A round polyurethane buffer, 32 mm in diameter, slides by a 10.4 mm slot on a 10 mm cross rod between two walls, and it must not tip by much more than 1° when nothing presses on its ends. Taking the rod's axis and the buffer's centre plane as datum, each wall's face is at 25 mm and has a channel 14.1 mm wide and 1.5 mm deep along the buffer. Each flank of the buffer has a groove 10.4 mm wide with its floor at 11 mm, whose rounded end is centred 25 mm ahead of the rod in mid position. The buffer moves 7 mm ahead and 3 mm back. Forces are small, but water and grit get in, and greasing is not wanted. The yearly number is 24.

Only light sliding contact is asked, wet and without grease, so acetal suits. At 24 a year it is milled from plate.

The body is a rounded bar, 34 × 14 mm and 9.7 mm thick, threaded on the rod through a 10.1 mm hole. It sinks 1.4 mm into the wall's channel, which stops it from turning, so it needs no screw of its own. Its inner face stands 0.7 mm off the buffer.

A 10 mm peg, 20 mm ahead of the rod, runs in the groove. Rod and peg together hold the buffer's line: 0.4 mm of play on them and 0.05 mm of the guide's own in its channel, over 20 mm, make 1.3°, still close to 1°. As the buffer slides, the peg works between 13 and 23 mm along the groove, inside its 25 mm. Its tip stays 0.4 mm off the groove's floor and is chamfered so that it enters easily.

That gap is what keeps the upper guide in its channel when the rod stands upright, and it sets the peg's length, 5.3 mm. With the 0.1 mm behind each guide, the play across both guides and the buffer is 1 mm, so 0.5 mm of the guide stays in the 1.5 mm channel. With a peg of 5 mm the play would be 1.6 mm, and the guide could drop out and turn.

CAD program (CadQuery, mm):

```python
"""Buffer guide. It sits on the rod and in the wall's channel. Its peg runs in the buffer's groove, and keeps the buffer in line when nothing presses on its ends. Ahead is -x, and z is the distance from the buffer's centre plane"""

import cadquery as cq

EDGE = 0.5
CLIP_PLAY = 0.1
HEAD_IN = 25
BUFFER_ROD = 10
GUIDE_W, GUIDE_FACE, GUIDE_PEG, PEG_END, CHANNEL = 14, 16.7, -20, 11.4, (14.1, 1.5)  # the buffer's guides, and their channels in the walls
CHANNEL_FLOOR = HEAD_IN + CHANNEL[1]

peg = (
    cq.Workplane("XY", origin=(GUIDE_PEG, 0, PEG_END))
    .circle(BUFFER_ROD / 2)
    .extrude(GUIDE_FACE - PEG_END)
)

guide = (
    cq.Workplane("XY", origin=(GUIDE_PEG / 2, 0, GUIDE_FACE))
    .slot2D(GUIDE_W - GUIDE_PEG, GUIDE_W)
    .extrude(CHANNEL_FLOOR - CLIP_PLAY - GUIDE_FACE)
    .union(peg)
    .faces("<Z")
    .edges()
    .chamfer(EDGE)
    .faces(">Z")
    .workplane(origin=(0, 0, 0))
    .hole(BUFFER_ROD + 0.1)
)

result = guide
```
